Two shear blades need a pivot that keeps its setting through 500,000 cuts. Take z = 0 where the blades meet.

Below lies the cutting blade, 2.4 mm thick, with a 7.1 mm square hole of 1.3 mm corner radii. The pivot must turn with it. Above lies the counter blade, 2.9 mm thick, which turns on the pivot in a 7 mm round hole.

On top come a washer, 1.6 mm thick with a 6.4 mm bore, and an M6 × 1 nylon-insert nut, 6 mm high. The nut is set to 0.02 mm of end play and must be able to follow wear.

The blades push sideways on the pivot with up to 2,550 N, and twisting them pulls it with about 300 N. Under the cutting blade you have a space 17 mm across, down to z = -6. It is wet and sticky outdoors, with daily oil. Quantity: 100,000 a year, at a low price.

At 100,000 a year, cold heading makes the head, square neck and shoulder with almost no waste. The thread is rolled. Boron steel 23MnB4 is hardened to class 8.8 and blackened.

The neck is 7.05 mm square and 2.2 mm high, so it seats within the 2.4 mm blade. Bolt, nut and cutting blade then move as one, and the turning counter blade can't drive the bolt round.

The shoulder is 6.9 mm, for 0.1 mm of play. It bears over 2.1 mm: 2,550 / (6.9 × 2.1) = 176 MPa. It ends 0.8 mm below the counter blade's top, so the washer rests on the blade and can follow its wear. A short cone leads it into the hole.

Full thread begins at z = 3.1, 1.4 mm below the nut. That is more than the 0.7 mm that the washer can follow wear before it meets the shoulder's cone. The end stands 0.8 mm above the nut, through the nylon. The 13 mm head is 2.4 mm high, with a rounded rim.

CAD program (FreeCAD, mm):

```python
"""Pivot bolt."""

import math

import FreeCAD as App
import Part
from FreeCAD import Vector

BLADE_STRIP = 2.5
FACE_STOCK = 0.1
BLADE_T = BLADE_STRIP - FACE_STOCK
THREAD_D, PITCH, BLANK_D = 6, 1, 5.35  # M6, and the shank that it is rolled on
PIVOT_D, PIVOT_PLAY, SHOULDER_TOP = 7, 0.1, 2.1  # the counter blade runs on the bolt's shoulder
LEAD_IN = 0.3  # a cone leads the shoulder into its hole
KEY_HOLE, KEY_PLAY, KEY_H, KEY_R = 7.1, 0.05, 2.2, 1.3  # square neck in the cutting blade
BOLT_HEAD_D, BOLT_HEAD_H, BOLT_HEAD_R = 13, 2.4, 1.5
BOLT_TOP, BOLT_POINT, DIMPLE_D, DIMPLE_H = 11.3, 0.6, 3, 0.4  # the cupped end stands just proud of the nut

head, shoulder, blank, thread = BOLT_HEAD_D / 2, (PIVOT_D - PIVOT_PLAY) / 2, BLANK_D / 2, THREAD_D / 2
bottom = -BLADE_T - BOLT_HEAD_H

bend = BOLT_HEAD_R * math.sqrt(0.5)
rounding = Part.Arc(
    Vector(head - BOLT_HEAD_R, 0, bottom),
    Vector(head - BOLT_HEAD_R + bend, 0, bottom + BOLT_HEAD_R - bend),
    Vector(head, 0, bottom + BOLT_HEAD_R),
).toShape()
outline = Part.makePolygon([
    Vector(head, 0, bottom + BOLT_HEAD_R),
    Vector(head, 0, -BLADE_T),
    Vector(shoulder, 0, -BLADE_T),
    Vector(shoulder, 0, SHOULDER_TOP),
    Vector(blank, 0, SHOULDER_TOP + LEAD_IN),
    Vector(blank, 0, SHOULDER_TOP + 0.7 * PITCH),
    Vector(thread, 0, SHOULDER_TOP + PITCH),
    Vector(thread, 0, BOLT_TOP - BOLT_POINT),
    Vector(thread - BOLT_POINT, 0, BOLT_TOP),
    Vector(DIMPLE_D / 2, 0, BOLT_TOP),
    Vector(0, 0, BOLT_TOP - DIMPLE_H),
    Vector(0, 0, bottom),
    Vector(head - BOLT_HEAD_R, 0, bottom),
])
profile = Part.Face(Part.Wire([rounding] + outline.Edges))
bolt = profile.revolve(Vector(0, 0, 0), Vector(0, 0, 1), 360)

key = KEY_HOLE - KEY_PLAY
neck = Part.makeBox(key, key, KEY_H, Vector(-key / 2, -key / 2, -BLADE_T))
upright = [e for e in neck.Edges if abs(e.tangentAt(e.FirstParameter).z) > 0.9]
neck = neck.makeFillet(KEY_R, upright)

result = bolt.fuse(neck).removeSplitter()
Part.show(result)
```
